This upright wall parts the mast from the drive compartment of a driverless stacker, and carries the equipment. 300 a year, indoors.

- Datum: x from the side walls' fork-side edge, y from the centreline, z from the floor. Room: x = 110 (moving mast) to 123 (equipment's seat).
- Side walls at y = ±424; decks below at z = 270, outward from y = ±140; a shelf against x = 123, z = 1,280 to 1,290. All are welded to this wall.
- A slewing ring touches x = 123 at y = 0, up to z = 278.
- A post foot, y = ±110, lies across the wall at z = 1,290.
- M8: battery (36 kg) at y -377, -207, z 292 and y -362, -222, z 814; pump (19 kg) at y 212, 368, z 560, 640.
- M6: panel at y ±388, z 862, 1,058, 1,205.
- M5: y 140, 158, z 1,035; y -30, z 752, 808; y ±100, ±280, z 295.
- M5 screws pass through at y ±150, ±285, z 1,325; M10 at y ±30, z 1,058.5.
- M12 × 1 sensors: y 327, z 290, 836.
- 24 mm cable grommet: y 123, z 1,090.

Battery, pump and panel hang on this wall, so it is mainly a hole pattern that must stay flat. One laser-cut S355 plate, 8 mm thick, puts its rear face on x = 123 and leaves 5 mm to the moving mast.

At 8 mm the M8 threads get one full diameter of engagement, so battery and pump screw straight into the plate with no nuts on the mast side. The cylinder's M10 screws and the covers' M5 screws pass through clearance holes of 11 and 5.5 mm.

The bottom edge rises to z = 285 between y = -40 and 40, which clears the slewing ring by 7 mm. At the top the middle stops at z = 1,290 over a width of 226 mm, so the post's foot can lie across it with 3 mm to spare each side.

The part in build123d (millimetres):

```python
"""Bulkhead."""

from build123d import *

HALF = 430
WALL_T = 6
WALL_IN = HALF - WALL_T
BULK_X, BULK_T, BULK_TOP = 115, 8, 1345
DECK_Z, DECK_T = 240, 15  # the drive deck is screwed up under the two welded caster decks
DECK_TOP = DECK_Z + DECK_T
CASTER_DECK_TOP = DECK_TOP + DECK_T
SHELF_Z, SHELF_T = 1280, 10
CHANNEL_H = 62
STAGE_PITCH = CHANNEL_H + 4
INNER_BACK = WALL_IN - STAGE_PITCH
BARREL_TOP = 1070
YOKE_T = 25
YOKE_SEAT = 1
STEADY_Y = 30
YOKE_TOP = BARREL_TOP + YOKE_SEAT  # top of the yoke that steadies the lift cylinder on this wall
CARRIAGE_T = 20
ROLLER_PLATE_Y = INNER_BACK - STAGE_PITCH
CARRIAGE_INSIDE = ROLLER_PLATE_Y - CARRIAGE_T
CARRIER_D = 18
CARRIER_R = 70
CARRIER_TOP = 1035
CARRIER_Y = CARRIAGE_INSIDE - CARRIER_D / 2 - 2 * CARRIER_R
RING_H = 25
CLEAT_YZ = (-30, 780)
CLEAT_PITCH = 28
WHEEL_GUARD_TOP = [(y, CASTER_DECK_TOP + 25) for y in (-280, -100, 100, 280)]
DECK_SCREWS = (150, 285)
DECK_SCREW_Z = 1325
TRAY_Z = 310
BATTERY_Y = -292
BATTERY_SIZE = (178, 210, 480)
PACK_Y = 290
PACK_Z = 600
PANEL_HALF = 400
PANEL_Z = (850, 1268)
MAST_SWITCHES, MAST_CABLE_Z = [(INNER_BACK - CHANNEL_H / 2, z) for z in (290, 836)], 1090
X, Y, Z = Vector(1, 0, 0), Vector(0, 1, 0), Vector(0, 0, 1)
CUT, SIDES = Mode.SUBTRACT, (-1, 1)
FREE = {3: 3.4, 4: 4.5, 5: 5.5, 6: 6.6, 8: 9, 10: 11, 12: 13.5, 16: 17.5}


def front(x):
    return Plane.YZ.offset(x)


def facing(at, way, across=None):
    """A place at a point, with its z along way."""
    way = Vector(way)
    return Location(Plane(Vector(at), x_dir=across or (X if abs(way.X) < 1e-6 else Y if abs(way.Y) < 1e-6 else Z), z_dir=way))


def corners(x, y, z=0):
    return [(i * x, j * y, z) for i in SIDES for j in SIDES]


def mirrored(points, index=1):
    """A half outline, closed by its mirror image in that coordinate."""
    return points + [tuple(-v if k == index else v for k, v in enumerate(p)) for p in reversed(points)]


def outline(plane, points):
    """A polygon on a plane; a third number rounds that corner."""
    with BuildSketch(plane) as sketch:
        Polygon(*[p[:2] for p in points], align=None)
        for p in points:
            if len(p) > 2:
                fillet(sketch.vertices().sort_by_distance((p[0], p[1], 0))[0], p[2])
    return sketch.sketch


def plate(plane, points, way, mode=Mode.ADD):
    extrude(outline(plane, points), way.length, dir=way.normalized(), mode=mode)


def boss(points, way, d, length, mode=Mode.ADD):
    with Locations(*[facing(p, way) for p in points]):
        Cylinder(d / 2, length, align=(Align.CENTER, Align.CENTER, Align.MIN), mode=mode)


def drill(points, way, d, depth):
    boss(points, way, d, depth, CUT)


TRAY_BOLTS = [(BATTERY_Y + s * 85, TRAY_Z - 18) for s in SIDES]
BATTERY_BOLTS = [(BATTERY_Y + s * 70, TRAY_Z + BATTERY_SIZE[2] + 24) for s in SIDES]
PACK_BOLTS = [(PACK_Y + y, PACK_Z + z) for y, z, _ in corners(78, 40)]
PANEL_BOLTS = [(s * (PANEL_HALF - 12), z) for s in SIDES for z in (PANEL_Z[0] + 12, 1058, 1205)]
STEADY_BOLTS = [(s * STEADY_Y, YOKE_TOP - YOKE_T / 2) for s in SIDES]
CARRIER_BOLTS, CLEAT_BOLTS = [(CARRIER_Y + y, CARRIER_TOP) for y in (17, 35)], [(CLEAT_YZ[0], CLEAT_YZ[1] + s * CLEAT_PITCH) for s in SIDES]

notch = SHELF_Z + SHELF_T
scallop = [(40, DECK_TOP + RING_H + 5, 10), (40, CASTER_DECK_TOP)]  # clears the slewing ring
with BuildPart() as bulkhead:
    plate(front(BULK_X), mirrored(scallop + [(WALL_IN, CASTER_DECK_TOP), (WALL_IN, BULK_TOP), (113, BULK_TOP, 3), (113, notch)], 0), X * BULK_T)
    for d, spots in ((8, TRAY_BOLTS + BATTERY_BOLTS + PACK_BOLTS), (6, PANEL_BOLTS), (5, CARRIER_BOLTS + CLEAT_BOLTS + WHEEL_GUARD_TOP), (12, MAST_SWITCHES),
                     (FREE[10], STEADY_BOLTS), (24, [(CARRIER_Y, MAST_CABLE_Z)]), (FREE[5], [(s * y, DECK_SCREW_Z) for s in SIDES for y in DECK_SCREWS])):
        drill([(BULK_X, y, z) for y, z in spots], X, d, BULK_T)

result = bulkhead.part
```
